The top of a vehicle's body juts forward at each end, to stay under the edge of a lifting deck. This part is the upright face of that overhang.

Datum: the deck's front edge, on the vehicle's centre line.
- The deck's front edge is straight for 490 mm. From there it slants back to corners 69 mm behind the datum and 410 mm to each side. The face must follow that outline.
- It meets the front edges of two side walls, 2 mm sheet, 69 mm behind the datum. Their inner faces are 816 mm apart.
- It is 44 mm high.
- Two 2 mm closing plates fit inside: one flush with the lower edge, one with its top 2 mm below the upper edge.
- People lean on it and run their hands along it. It is painted with the body.
- 400 a year.

Hands and paint both ask for a face without seams, so the brow is one strip of 2 mm DC01, laser-cut and bent twice. Three flat pieces would add two welds to dress in the most visible place.

The middle is flat between bends 245 mm either side of the centre. Each wing then falls back 69 mm over 163 mm, an angle of 23°, and ends at the side wall's inner face, where it is welded. Bends this shallow, with a 2 mm inside radius, need no special tool.

The sheet matches the walls' 2 mm, so the joints can be dressed flush. On its own a strip 44 mm high would flex under a leaning person; the two closing plates welded inside turn it into a channel.

The long edges are broken by 0.3 mm on both faces, for hands and so that the powder does not thin out there.

The model, in CadQuery:

```python
"""Brow. Its middle face lies on x = 0, plumb below the deck's front edge, and its lower edge on z = 0; x points forward."""

import math
import cadquery as cq

WIDTH = 820
SKIN, SKIN_R = 2, 2
SIDE = WIDTH / 2
BROW_Z = 456
RIM_Z = 500
FACE_Y = 245
EAR_X = 403
BROW_X = 472
SKIN_BREAK = 0.3


def brow_blank():
    x_side, y_side = EAR_X - BROW_X, SIDE - SKIN
    angle = math.atan2(-x_side, y_side - FACE_Y)
    x_back = x_side - SKIN * math.cos(angle)
    y_back = y_side - SKIN * math.sin(angle)
    inner, outer = SKIN_R, SKIN_R + SKIN
    y_bend = FACE_Y - outer * math.tan(angle / 2)

    def on_bend(r, a, side):
        """Point on the bend of radius r, at the angle a from the middle face; side is 1 or -1 in y."""
        return (r * math.cos(a) - outer, side * (y_bend + r * math.sin(a)))

    outline = (
        cq.Workplane("XY")
        .moveTo(x_side, -y_side)
        .lineTo(*on_bend(outer, angle, -1))
        .threePointArc(on_bend(outer, angle / 2, -1), on_bend(outer, 0, -1))
        .lineTo(*on_bend(outer, 0, 1))
        .threePointArc(on_bend(outer, angle / 2, 1), on_bend(outer, angle, 1))
        .lineTo(x_side, y_side)
        .lineTo(x_back, y_back)
        .lineTo(*on_bend(inner, angle, 1))
        .threePointArc(on_bend(inner, angle / 2, 1), on_bend(inner, 0, 1))
        .lineTo(*on_bend(inner, 0, -1))
        .threePointArc(on_bend(inner, angle / 2, -1), on_bend(inner, angle, -1))
        .lineTo(x_back, -y_back)
        .close()
        .val()
    )
    return cq.Workplane(obj=cq.Solid.extrudeLinear(outline, [], cq.Vector(0, 0, RIM_Z - BROW_Z)))


blank = brow_blank()
size = SKIN_BREAK

result = blank.faces("|Z").edges().chamfer(size)
```
